- 300,000 a year, for a DIN rail relay socket at −40 to 60 °C. Joins a push-in wire, a relay's common pin and a bridge strip: 6 A continuous, 250 V AC.
- Millimetres: x from rail centre, y from rail back, z rearward from mid-plane. Room: z 0.6 to 6.2, up to y 69.2; above y 64, z starts at 2.45.
- Wire, up to 2.1 thick, enters at x/y −25.3/59.8, z 3.75, 45° down towards +x, and must stop 17.5 deep.
- Clamp spring presses the wire down 14 deep, estimated 13 N. Its foot pushes up 3.4 above the wire's axis, 15 to 16.5 deep.
- Relay pin, 0.5 thick: x −4.3, z 3.75, tip y 66.7. A bronze leaf carried here presses it towards +x.
- Bridge strip, 0.8 thick: 1 mm slot rising 15° outward from −14.8/43.5. Keep 3 mm from the side face (z 7) and the mirrored pole.
- The cover's seam, at z 6.2, runs through the 1 mm outer wall from −25/57.5 to −23.2/48.5. Keep 3 mm from its outside, measured through it.
- Another bar crosses at x −6, z 3.65 to 6.05, behind a 0.5 sheet.

One strip makes all three connections, so the only joint is the pin leaf's weld. It is 0.8 mm C260 brass, stamped and bent in a progressive die, and tinned after welding.

- At the clamp it forms a C. The wire lies on the floor, the back stops it, and the spring's foot hooks under the roof, so the clamping force closes in metal. Bending at the floor's root is 13 × 3.9 / (4.65 × 0.8² / 6) = 102 MPa, low for cold-rolled brass.
- The bar stands on edge, 5.4 mm wide. Where the other bar crosses, it narrows to 2.4 mm and ends at z 3.05, just short of the sheet: 6 / (2.4 × 0.8) = 3.1 A/mm².
- The top is also 2.4 mm wide, centred on the pin and 0.1 mm clear of the wall at z 2.45. Its last 1 mm leans away to lead the pin in.
- The bridge leaf spans z 1.7 to 4.0, which leaves 3 mm to the side face and 3.4 mm to the other pole. A strip lifts it about 0.25 mm.

CAD program (OpenSCAD, mm):

```openscad
// Rear common conductor. Drawn at the brief's z, then mirrored: in the finished model z runs forward, so the part lies at z -6.05 to -0.65.

$fn = 96;

HALF = 7;  // half the width
BAY_X0 = -11.2;
BAY_X1 = 18.2;
FLOOR = 70.2;
ROW = 3.75;
PIN_PITCH = 5;
PIN_NO = -9.3;
PIN_COM = PIN_NO + PIN_PITCH;
TIER_MID = 4.2;
TIER_REACH = 29.2;
TIER_TOP = 63.5;
COM = [TIER_MID - TIER_REACH, TIER_TOP];
CLAMP = [0, -3.4];
CLAMP_TURN = -45;
STRIP_T = 0.8;
STRIP_R = 0.8;
STRIP_IN = 0.65;
STRIP_OUT = 6.05;
FACE_Y = -1.85;
WIRE_STOP = 17.9;
ROOF_Y = 3.4;
HEEL_X = 15.85;
CAGE = [[17.5, -4.5], [16.45, -5.55], [10.5, -5.55], [10.5, FACE_Y], [WIRE_STOP, FACE_Y], [WIRE_STOP, ROOF_Y]];  // bridge leaf, contact face, wire stop
// the leaf is set back 3 from the side face; the clamp's floor, 3 from the outside through the cover's seam
LEAF_ZONE = [9, -7, 19, -3.9];
LEAF_IN = 1.7;
LEAF_OUT = 4;
CAGE_ZONE = [9, -7, 19, 1.3];
CAGE_OUT = 5.3;
COM_BAR = PIN_COM + STRIP_T / 2 + 0.2;  // lies beside its pin
COM_RISE = 0;
COM_NECK = [-9.7, 52, -2, 58.3];
NECK_W = 2.4;
// narrowed to the pin's row
SOCKET_ZONE = [BAY_X0, 62.1, BAY_X1, FLOOR];
SOCKET_W = 2.4;
SOCKET_LIP = [[0, 68], [0.3, 69]];

// Points of a clamp in the side view.
function at(origin, turn, points) =
    [for (p = points) origin + [p.x * cos(turn) - p.y * sin(turn), p.x * sin(turn) + p.y * cos(turn)]];

function heading_of(v) = atan2(v.y, v.x);
function normal(heading) = [-sin(heading), cos(heading)];

// One edge of a bent strip, at this distance to the left of its middle line.
function edge(path, off, radius) =
    let (last = len(path) - 1)
    [
        path[0] + off * normal(heading_of(path[1] - path[0])),
        for (i = [1 : last - 1])
            let (
                u = path[i] - path[i - 1],
                v = path[i + 1] - path[i],
                start = heading_of(u),
                bend = atan2(cross(u, v), u * v),
                side = sign(bend),
                centre = path[i] - u / norm(u) * radius * tan(abs(bend) / 2) + side * radius * normal(start),
                steps = ceil($fn * abs(bend) / 360)
            )
            for (k = [0 : steps])
                centre + (off - side * radius) * normal(start + bend * k / steps),
        path[last] + off * normal(heading_of(path[last] - path[last - 1]))
    ];

// The section of a bent strip along its middle line.
module band(path, width, radius = STRIP_R + STRIP_T / 2) {
    left = edge(path, width / 2, radius);
    right = edge(path, -width / 2, radius);
    polygon(concat(left, [for (i = [len(right) - 1 : -1 : 0]) right[i]]));
}

module box(zone, z0, z1) {
    translate([zone[0], zone[1], z0])
        cube([zone[2] - zone[0], zone[3] - zone[1], z1 - z0]);
}

// The corner at which a conductor leaves its roof, to run on at this angle in the side view.
function heel(heading) =
    [HEEL_X - (STRIP_R + STRIP_T / 2) * tan((135 - heading) / 2), ROOF_Y];

// Round the clamp, along the heading to the first upright, and up to the pin.
function load_path(tier, heading, upward) =
    let (
        path = at(tier + CLAMP, CLAMP_TURN, concat(CAGE, [heel(heading)])),
        end = path[len(path) - 1],
        lane = upward[0].x
    )
    concat(path, [[lane, end.y + (lane - end.x) * tan(heading)]], upward);

COM_PATH = load_path(COM, COM_RISE, [for (p = SOCKET_LIP) p + [COM_BAR, 0]]);

// A bar that is set back at its clamp and bridge leaf, at its neck and in its socket.
module common_conductor() {
    difference() {
        translate([0, 0, STRIP_IN])
            linear_extrude(height = STRIP_OUT - STRIP_IN)
                band(COM_PATH, STRIP_T);

        translate([COM.x + CLAMP.x, COM.y + CLAMP.y, 0])
            rotate([0, 0, CLAMP_TURN]) {
                box(CAGE_ZONE, CAGE_OUT, HALF);
                box(LEAF_ZONE, LEAF_OUT, HALF);
                box(LEAF_ZONE, 0, LEAF_IN);
            }

        box(SOCKET_ZONE, 0, ROW - SOCKET_W / 2);
        box(SOCKET_ZONE, ROW + SOCKET_W / 2, HALF);
        box(COM_NECK, STRIP_IN + NECK_W, HALF);
    }
}

mirror([0, 0, 1])
    common_conductor();
```
